An industrial computer of 3.2 kg has to stand inside a machine cabinet with its base 120 mm above the floor plate, the height for which its leads are cut. Its base plate measures 240 × 190 mm and is fixed from above by M5 screws on a pattern of 220 × 160 mm. The floor has four M4 nuts on 284 × 200 mm, the longer side running the same way. The support must be fitted and removed from above, and withstand the cabinet being rolled over thresholds, say half the computer's weight sideways. The air is dry and warm. Quantity: 25 a year.

One folded sheet makes a table: a top, two legs and two feet turned outward. The feet put the M4 screws 10.5 mm outside the legs, where a driver reaches them from above even with the computer in place.

I use 1.5 mm galvanised sheet, laser cut and bent four times. Inside a cabinet it needs no paint, which saves a step. The top is 263 mm wide and 240 mm deep, so it carries the whole base plate.

Half the computer's weight sideways is 16 N, or 8 N a leg. Taken as a cantilever 119 mm high, a leg sees 950 N mm on a section modulus of 240 × 1.5² / 6 = 90 mm³, about 11 MPa. Four 6.4 mm holes in the top take clinch nuts for the computer's M5 screws, so nobody has to hold a nut underneath. The feet have 4.5 mm holes.

CAD program (CadQuery, mm):

```python
"""Computer shelf."""

import cadquery as cq

SHEET = 1.5
BEND_R = 1.5
COMPUTER_SHELF_H = 120
COMPUTER_SCREWS = (220, 160)
COMPUTER_SHELF_SCREWS = (284, 200)
CLEAR = {3: 3.4, 4: 4.5, 5: 5.5, 6: 6.6, 8: 9, 12: 13}
CLINCH_HOLE = {3: 4.2, 4: 5.4, 5: 6.4}

foot, side, under = COMPUTER_SHELF_SCREWS[0] / 2 + 10, 130, COMPUTER_SHELF_H - SHEET

# The section of the bent sheet, with sharp corners
section = [
    (-foot, 0),
    (-side, 0),
    (-side, under),
    (side, under),
    (side, 0),
    (foot, 0),
    (foot, SHEET),
    (side + SHEET, SHEET),
    (side + SHEET, COMPUTER_SHELF_H),
    (-side - SHEET, COMPUTER_SHELF_H),
    (-side - SHEET, SHEET),
    (-foot, SHEET),
]
shelf = cq.Workplane("XZ").polyline(section).close().extrude(120, both=True)

# Inside, then outside of the bends
shelf = shelf.edges("|Y and (not (<Z or >Z or <X or >X))").fillet(BEND_R)
shelf = shelf.edges("|Y and (<Z or >Z) and (not (<X or >X))").fillet(BEND_R + SHEET)

# Screw holes in the feet and clinch holes in the top
shelf = (
    shelf.faces(">Z").workplane(origin=(0, 0, 0))
    .rarray(*COMPUTER_SHELF_SCREWS, 2, 2)
    .hole(CLEAR[4])
)
shelf = (
    shelf.faces(">Z").workplane(origin=(0, 0, 0))
    .rarray(*COMPUTER_SCREWS, 2, 2)
    .hole(CLINCH_HOLE[5])
)

result = shelf
```
